Under the sloping beam of a home stepper hangs an 8 mm thick, 53 mm wide steel plate that takes the pull of a rope pulley, and one of these parts on each side braces it from the front. Taking the line of pull as height zero and the plate's front face as the datum, the beam's underside is at 27.5 mm and its top at 57.5 mm, its sides are 45 mm apart, and the plate is pulled forward with 5,500 N, at worst 7,000 N. In line with the beam's sides, the pulley's rim comes within 15 mm of the plate and, when tilted, reaches 17 mm high. At 200,000 a year, the part must be simple to place and weld.

Without a brace, the plate's joint to the 45 mm wide beam sees up to 7,000 × 27.5 = 193 Nm over 480 mm³, or 401 MPa. That is beyond the yield of 355 MPa. The rope pulls forward, so a brace in front works in compression.

I use a flat 3 mm piece of S355. It reaches from 10 to 46 mm high: it follows the plate's face up to the beam's underside, and its top 18.5 mm lap the beam's side, where a fillet weld is easy to reach. It is 9 mm deep at the foot and 33 mm at the top, and the slanted edge between them clears the tilted pulley.

At the beam's underside it is 22 mm deep. Plate and two braces together then have about 1,330 mm³ at the braces' edge, which brings the stress down to 145 MPa. All corners are rounded by 1.5 mm for the stamping die.

The model, in CadQuery:

```python
"""Gusset. Laps the beam's side, and props the knob plate against the rope."""

import cadquery as cq

GUSSET_T, GUSSET_L, GUSSET_TOE, GUSSET_FOOT, GUSSET_TOP = 3, 33, 9, 10, 46

gusset = (
    cq.Workplane("XY")
    .polyline([
        (0, GUSSET_FOOT),
        (0, GUSSET_TOP),
        (-GUSSET_L, GUSSET_TOP),
        (-GUSSET_L, GUSSET_TOP - 4),
        (-GUSSET_TOE, GUSSET_FOOT),
    ])
    .close()
    .extrude(GUSSET_T)
    .edges("|Z")
    .fillet(GUSSET_T / 2)
)

result = gusset
```
